The panning camera of a sewer robot is held below by a bearing and above by this part. Datum: where the head's axis of rotation meets the rear face of its carrier, the block that holds this part; x forward, y left, z up; mm.

- Head: recess with floor at z 34, x 15.9 to 57, y ±22.1, rear corners of radius 5.5, top at z 42; M4 threads at (28,±8.5), (47,±7.5); 4 mm dowels at (22,−15), (51,15), up to z 39; 9 mm wire port at (38,0).
- Lamp body: stands on this part, and its four M4 screws go through to the head. Its plug passes the port; gas at 0.5 bar must not escape there.
- Camera: upper pivot at x 143, y 0, in a flanged bush 10 across, 6 long; lid top at z 32. A 6 mm stop pin, 48 from the pivot toward the lens, top at z 34.3, must be stopped 149° to each side of forward.
- Loads at the pivot: 300 N upward, 160 N sideways.
- Under water at times. Make 40 a year.

This is a cantilever whose end must stay over the lower bearing. I mill it from 6061-T6 flat bar, underside first, so that dowel holes, bush seat and stop share one setting; then it is hard-anodised, with the dowel holes and the bush seat plugged: a layer of 0.05 mm would narrow them by as much, and the dowels' slot has only 0.03 mm of play.

It is 44 mm wide and 8.5 mm thick. At the front screws, 96 mm from the pivot, two 4.5 mm holes leave 35 mm of its width, and 300 N upward bend it with 300 × 96 / 421 = 68 MPa. Its top stands 0.5 mm above the head, so the lamp body's screws clamp the bridge and not the head's rim.

One dowel has a hole, the other a slot that points toward it; they keep the bush in place however the screws pull.

The camera's stop pin would meet the underside's edge by only 0.3 mm. A rib, 1.5 mm deep from x 97 to 107, gives it 1.8 mm to strike and still clears the lid by 0.5 mm. Round the 9 mm port, a recess for an O-ring is cut in both faces.

CAD program (build123d, mm):

```python
"""Bridge."""

import math
from build123d import *

PAN_X = 143
CLEAR = {2.5: 2.9, 3: 3.4, 4: 4.5, 5: 5.5, 6: 6.6, 8: 8.5}
LEAD_IN = 0.5
DRILL_POINT = 140
SLOT_PLAY, SLOT_TRAVEL = 0.03, 1  # a slot for the second of two dowels is so much wider than the dowel, and so much longer than wide
THIN_DEEP = 1.15


def both(spots):
    """Each spot, and its mirror image in the second coordinate."""
    return [(u, s * v) for u, v in spots for s in (-1, 1)]


def box(u0, u1, v0, v1, r=0):
    return [(u0, v0, r), (u1, v0, r), (u1, v1, r), (u0, v1, r)]


def whole(half):
    """A symmetric outline from its half on the plus side of the second coordinate."""
    return [*half, *[(p[0], -p[1], *p[2:]) for p in reversed(half)]]


DOWEL_D = 4
DOWEL_LEAD = 0.3
HEAD_TOP = 42
BRIDGE_X, BRIDGE_Y, BRIDGE_Z, LIGHT_PORT, LIGHT_PORT_D = 16, 22, 34, (38, 0), 9
BRIDGE_TOP, BRIDGE_DOWELS = HEAD_TOP + 0.5, [(22, -15), (51, 15)]  # it stands proud of the carrier, so that the light's four screws clamp it alone
STOP_RIB, STOP_RIB_Z = box(PAN_X - 46, PAN_X - 36, -BRIDGE_Y, BRIDGE_Y), 32.5
LIGHT_SCREWS = both([(28, 8.5), (47, 7.5)])


def outline(corners, grow=0):
    """A closed sketch through corners (u, v) or (u, v, radius), grown or shrunk all round."""
    with BuildSketch() as sketch:
        area = sum(a[0] * b[1] - a[1] * b[0] for a, b in zip(corners, [*corners[1:], corners[0]]))
        Polygon(*[c[:2] for c in (corners if area > 0 else corners[::-1])], align=None)
        for u, v, r in (c for c in corners if len(c) > 2 and c[2]):
            fillet(sketch.vertices().sort_by_distance((u, v, 0))[0], r)
        if grow:
            offset(amount=grow)
    return sketch.sketch


def pad(axis, sketch, start, end, mode=Mode.ADD):
    """Extrudes a sketch along an axis; it is drawn in the other two, in the order x, y, z."""
    plane = {"X": Plane.YZ.offset(min(start, end)), "Y": Plane.XZ.offset(-max(start, end)), "Z": Plane.XY.offset(min(start, end))}[axis]
    return extrude((outline(sketch) if isinstance(sketch, list) else sketch).moved(plane.location), abs(end - start), dir=plane.z_dir, mode=mode)


def on(face, level, spots):
    """Places on the face that looks toward "+X", "-Y" and so on, with z pointing out of it."""
    k, sign = "XYZ".index(face[1]), int(face[0] + "1")
    return [Plane((*s[:k], level, *s[k:]), x_dir=(k > 0, k == 0, 0), z_dir=[sign * (i == k) for i in range(3)]).location for s in spots]


def hole(places, wall):
    """Cuts a round hole at each place; its wall is a row of (diameter, depth)."""
    points = [(0, 0, -wall[0][1]), *[(d / 2, 0, -z) for d, z in wall if d], (0, 0, -wall[-1][1])]
    cutter = Solid.revolve(Face(Wire.make_polygon(points)), 360, Axis.Z)
    add([cutter.moved(p) for p in places], mode=Mode.SUBTRACT)


def point(d, depth, angle=DRILL_POINT):
    return [(d, depth), (0, depth + d / 2 / math.tan(math.radians(angle / 2)))]


def drilled(places, d, depth, blind=False):
    hole(places, [(d, 0), *(point(d, depth) if blind else [(d, depth)])])


def seat(places, d, depth, lead=LEAD_IN):
    """A bored or reamed seat with its lead-in."""
    hole(places, [(d + 2 * lead, 0), (d, lead), (d, depth)])


def dowel_slot(dowels, d=DOWEL_D):
    """The sketch of the slot for the second of two dowels. It points at the first, so it clocks the piece whatever their distance."""
    (u0, v0), (u1, v1) = dowels
    with BuildSketch() as sketch, Locations((u1, v1)):
        SlotCenterToCenter(SLOT_TRAVEL, d + SLOT_PLAY, rotation=math.degrees(math.atan2(v1 - v0, u1 - u0)))
    return sketch.sketch


def slot_seat(axis, dowels, mouth, floor):
    """Cuts that slot, with a lead-in round its mouth."""
    slot = pad(axis, dowel_slot(dowels), mouth, floor, Mode.SUBTRACT)
    rim = slot.edges().filter_by_position(getattr(Axis, axis), mouth - 0.01, mouth + 0.01)
    chamfer([edges().sort_by_distance(edge @ 0.5)[0] for edge in rim], DOWEL_LEAD)


with BuildPart() as bridge:  # the upper arm of the camera's fork
    pad("Z", whole([(BRIDGE_X, BRIDGE_Y, 5.5), (PAN_X + BRIDGE_Y, BRIDGE_Y, BRIDGE_Y - 0.5)]), BRIDGE_Z, BRIDGE_TOP)
    pad("Z", STOP_RIB, STOP_RIB_Z, BRIDGE_Z)
    seat(on("-Z", BRIDGE_Z, [(PAN_X, 0)]), 10, BRIDGE_TOP - BRIDGE_Z, 0.3)
    seat(on("-Z", BRIDGE_Z, BRIDGE_DOWELS[:1]), DOWEL_D, BRIDGE_TOP - BRIDGE_Z, DOWEL_LEAD)  # the dowels keep the bush over the pan bearing
    slot_seat("Z", BRIDGE_DOWELS, BRIDGE_Z, BRIDGE_TOP)
    drilled(on("+Z", BRIDGE_TOP, LIGHT_SCREWS), CLEAR[4], BRIDGE_TOP - BRIDGE_Z)
    drilled(on("+Z", BRIDGE_TOP, [LIGHT_PORT]), LIGHT_PORT_D, BRIDGE_TOP - BRIDGE_Z)
    drilled(on("+Z", BRIDGE_TOP, [LIGHT_PORT]) + on("-Z", BRIDGE_Z, [LIGHT_PORT]), LIGHT_PORT_D + 4, THIN_DEEP)

result = bridge.part
```
